A toy race car needs a seat cushion for its cockpit, 20,000 a year, there for looks and carrying no more than a fingertip. It joins an upright seat back, which has an opening 7.9 mm wide and 2.4 mm high on the centre line, its middle 12.75 mm above the deck. The cockpit's side walls close in toward the front: from the seat back's front face, the free space is 15.2 mm to each side at the start and 12.8 mm at 16 mm ahead.

With a fingertip as its only load, the cushion can stand out from the seat back on a single tab and needs no support below. The tab is 8 mm wide and presses into the 7.9 mm opening.

Plywood 2.5 mm thick, laser-cut, fills the opening's height with 0.1 mm of grip and puts the top 14 mm above the deck.

The cushion is 16 mm long. It narrows from 21 mm at the back to 18.5 mm at the front, following the walls and staying more than 3 mm clear of them. The front corners are rounded to 1 mm, and the front edge is hollowed by 0.5 mm so that it reads as a seat and not as a plain shelf.

CAD program (build123d, mm):

```python
"""Seat. X points forward from the seat back's front face; z = 0 is the seat's underside, 11.5 mm above the deck."""

from build123d import *

PLY = 2.5  # basswood three-ply, as gauged for each batch (2.3 to 2.7): the height of the seat back's opening follows it, its width doesn't
LEAD_IN = 0.4  # chamfer on the end of every tab
TAB = 8
CORNER_R = 1
SEAT_L = 16
SEAT_W = (21, 18.5)  # at the back, at the front
SEAT_HOLLOW = 0.5


def outline(corners):
    """A face through (x, y) or (x, y, radius) corners."""
    if sum(a[0] * b[1] - b[0] * a[1] for a, b in zip(corners, corners[1:] + corners[:1])) < 0:
        corners = corners[::-1]
    with BuildSketch() as face:
        Polygon(*[corner[:2] for corner in corners], align=None)
        for x, y, radius in (corner for corner in corners if len(corner) == 3):
            fillet(face.vertices().sort_by_distance((x, y, 0))[0], radius)
    return face.sketch


def both_sides(half):
    """The whole outline from one half, mirrored about the y axis."""
    return half + [(-x, y, *r) for x, y, *r in half[::-1] if x]


def tab(length, height=PLY):
    """A tab that hangs from the x axis."""
    half = [(length / 2, LEAD_IN), (length / 2, LEAD_IN - height), (length / 2 - LEAD_IN, -height)]
    return outline(both_sides(half))


rear, front = SEAT_W[0] / 2, SEAT_W[1] / 2
with BuildPart() as seat:
    with BuildSketch() as face:
        with BuildLine():
            Polyline((SEAT_L, front), (0, rear), (0, -rear), (SEAT_L, -front))
            ThreePointArc((SEAT_L, -front), (SEAT_L - SEAT_HOLLOW, 0), (SEAT_L, front))
        make_face()
        fillet(face.vertices().group_by(Axis.X)[-1], CORNER_R)
        add(tab(TAB), rotation=-90)
    extrude(amount=PLY)

result = seat.part
```
